Two hydraulic hoses of 24 mm run along the rear of a mower's portal beam, and twin clamps hold them. Each clamp needs something to be screwed to.

- The beam is a hollow section of aluminium 6061 with a 4 mm wall. Its rear face is 80 mm high, with corners rounded by 6 mm.
- The clamp stands on a base of 30 × 72 mm, is 36 mm high and is held by one M6 × 45 screw through its middle.
- The screw is undone whenever a hose is changed.
- The hoses jerk when the motor starts and stops.
- Spiked wheels turn close behind, so the clamp may stand at most 20 mm off the beam.
- We need 160 a year.

A 4 mm beam wall holds too little M6 thread for a screw that is undone often, so the thread gets a block of its own. It is sawn from 6061 flat bar, the beam's alloy, tapped through and welded on.

The block is 10 mm thick. The screw reaches 45 − 36 = 9 mm into it, one and a half times its diameter, and stops 1 mm short of the beam. That uses half of the 20 mm allowed, which keeps the hoses away from the spikes.

It is 30 mm wide, like the clamp. Its height of 64 mm leaves 8 mm of the beam's face above and below, so its edges stay on the flat, clear of the rounded corners.

The model, in FreeCAD:

```python
"""Clamp pad."""

import FreeCAD as App
import Part
from FreeCAD import Vector

CLAMP_PAD_T = 10

pad = Part.makeBox(30, 64, CLAMP_PAD_T, Vector(-15, -32, 0))
hole = Part.makeCylinder(6 / 2, CLAMP_PAD_T + 2, Vector(0, 0, -1))

result = pad.cut(hole)
Part.show(result)
```
